- Guides and carries the left side of a drone's 10.2 kg battery, which is lowered from above onto a blade connector. It must be upright before the blades meet.
- Datum: a point on the frame rail's upright inner face. x to the tail, z up.
- Rail: M4 threads at x -36 and x -3, each at z +14 and z -10.
- Pack: its side passes 40 mm from the rail's face. On it, centred at x 0, is an upright rib 20 mm wide and 7 mm proud, with a tip that tapers over 14 mm and ends at z -54 when the pack is at rest. The blades, 12 mm wide along x like their slots, have their tips at z +91 and enter the pack over its last 15 mm of travel. Above the rib a shoulder 70 mm long stands 9 mm out; it must come to rest at z +36.
- Load: 50 N down, 100 N in a sharp climb.
- Swapped many times a day, by hand, with dusty gloves.
- Number: 1,200 a year.

People lower the pack roughly, so the guide first catches it and then straightens it. The mouth is 35 mm wide and narrows over 14 mm to a 21 mm channel, half a millimetre clear on each side of the rib. The guide is 72 mm high, 58 mm of it straight channel; with 1 mm of play in all, the pack can lean by less than a degree once the rib fills it. That is only in the last 4 mm of travel. When the blades meet, 15 mm up, the rib's full width fills 47 mm of the channel and the pack can lean by 1.2 degrees. The blades' tips are 69 mm above the channel, so there the pack can be 2 mm too far forward or back. That isn't upright enough for slots no wider than the blades: the slots must get lead-ins of 2.5 mm at both ends.

The block stands 39 mm off the rail, which leaves 1 mm to the pack. Its upper inner edge slopes to let the pack's base in. The shoulder rests on what remains of the top edge, about 35 x 4 mm, so 100 N is 0.7 MPa.

Solid, such a block would sink and warp in the mould. I core it from the front to walls of about 3 mm, with pockets beside the channel and behind it, and leave the channel's flanks unbroken so the rib can't snag. Glass-filled nylon takes the wear. Four screws go through the 3 mm back.

The model, in build123d:

```python
"""Left battery guide."""

from functools import cache
from math import radians, tan
from build123d import *

Z = Vector(0, 0, 1)
CUT = Mode.SUBTRACT


def point(place, x=0, y=0, z=0):
    return (place * Pos(x, y, z)).position


def way(place, direction):
    return point(place, *direction) - place.position


def grid(xs, ys, z=0):
    return [Pos(x, y, z) for x in xs for y in ys]


def both(size):
    return (-size, size)


RIB_W = 20
RIB_H = 7
GUIDE_L, GUIDE_H, GUIDE_DEEP, GUIDE_WALL, FUNNEL_W, FUNNEL_H = 92, 72, 39, 3, 7, 14
GUIDE_SCREWS = grid((-36, -3), (-14, 10), GUIDE_WALL)


def xy(z=0):
    return Plane.XY.offset(z)


def yz(x=0):
    return Plane.YZ.offset(x)


def outline(corners, r=0):
    """A polygon; a third number at a corner is its radius."""
    flat = [tuple(c[:2]) for c in corners]
    if sum(a[0] * b[1] - a[1] * b[0] for a, b in zip(flat, flat[1:] + flat[:1])) < 0:
        flat.reverse()
    with BuildSketch() as s:
        Polygon(*flat, align=None)
        for c in corners:
            if radius := c[2] if len(c) > 2 else r:
                fillet(s.vertices().sort_by_distance((c[0], c[1], 0))[0], radius)
    return s.sketch


def span(x0, y0, x1, y1, r=0):
    return outline([(x0, y0), (x1, y0), (x1, y1), (x0, y1)], r)


def oblong(w, h, r=0):
    return span(-w / 2, -h / 2, w / 2, h / 2, r)


def inset(corners, wall):
    """The corners of a polygon moved inward by wall."""
    p = [Vector(*c[:2]) for c in corners]
    turn = 1 if sum(a.cross(b).Z for a, b in zip(p, p[1:] + p[:1])) > 0 else -1
    normals = [Z.cross(b - a).normalized() * turn for a, b in zip(p, p[1:] + p[:1])]
    return [tuple(c + (m + n) * (wall / (1 + m.dot(n))))[:2] for c, m, n in zip(p, normals[-1:] + normals, normals)]


def along_x(sketch, x0, x1, mode=Mode.ADD, taper=0):
    return pulled(yz(x0), sketch, x1 - x0, mode, taper)


def along_z(sketch, z0, z1, mode=Mode.ADD, taper=0):
    return pulled(xy(z0), sketch, z1 - z0, mode, taper)


def pulled(plane, sketch, amount, mode=Mode.ADD, taper=0):
    """Extrudes a sketch from a plane; with taper it narrows on its way."""
    faces = [f if amount > 0 else -f for f in (plane * sketch).faces()]
    return extrude(faces, abs(amount), taper=taper, mode=mode)


def turned(profile, place=Pos(), mode=Mode.ADD):
    """Revolves (radius, z) corners about the z axis of a place."""
    return revolve(place * (Plane.XZ * outline(profile)), Axis(place.position, way(place, Z)), mode=mode)


def rod(place, d, z0, z1, mode=Mode.ADD, taper=0):
    end = d / 2 - abs(z1 - z0) * tan(radians(taper))
    return turned([(0, z0), (d / 2, z0), (end, z1), (0, z1)], place, mode)


def ends(half):
    """A front view from its half on the +y side."""
    return [*half, *((-y, z) for y, z in reversed(half) if y)]


@cache
def make_left_battery_guide():
    """A ribbed box on the rail's inner face, with -y up: a funnel leads the pack's rib into a channel with unbroken walls"""
    top, half, floor = -GUIDE_H / 2, RIB_W / 2 + 0.5, GUIDE_DEEP - RIB_H + 0.4
    flank = [(half + FUNNEL_W, top), (half, top + FUNNEL_H), (half, -top)]
    with BuildPart() as p:
        along_z(oblong(GUIDE_L, GUIDE_H, 5), 0, GUIDE_DEEP, taper=0.6)
        for s in both(1):
            along_z(outline(inset([(s * x, y) for x, y in [*flank, (GUIDE_L / 2, -top), (GUIDE_L / 2, top)]], GUIDE_WALL), 2), GUIDE_DEEP, GUIDE_WALL, CUT, 0.6)
        along_z(outline(ends([(half + FUNNEL_W + 1, top - 2), flank[1], (half, 2 - top)])), GUIDE_DEEP, floor, CUT, 0.6)
        along_z(outline(ends([(half + FUNNEL_W - 1.7, top + GUIDE_WALL), (half - 0.2, top + FUNNEL_H), (half - 0.2, -top - GUIDE_WALL)]), 2), floor, GUIDE_WALL, CUT, 0.6)
        along_x(outline([(top, GUIDE_DEEP - 4), (top + 8, GUIDE_DEEP), (top, GUIDE_DEEP)]), *both(GUIDE_L), CUT)  # lead-in for the pack's base
        for s in GUIDE_SCREWS:
            rod(s, 4.5, 0, -GUIDE_WALL, CUT)
    return p.part


result = make_left_battery_guide()
```
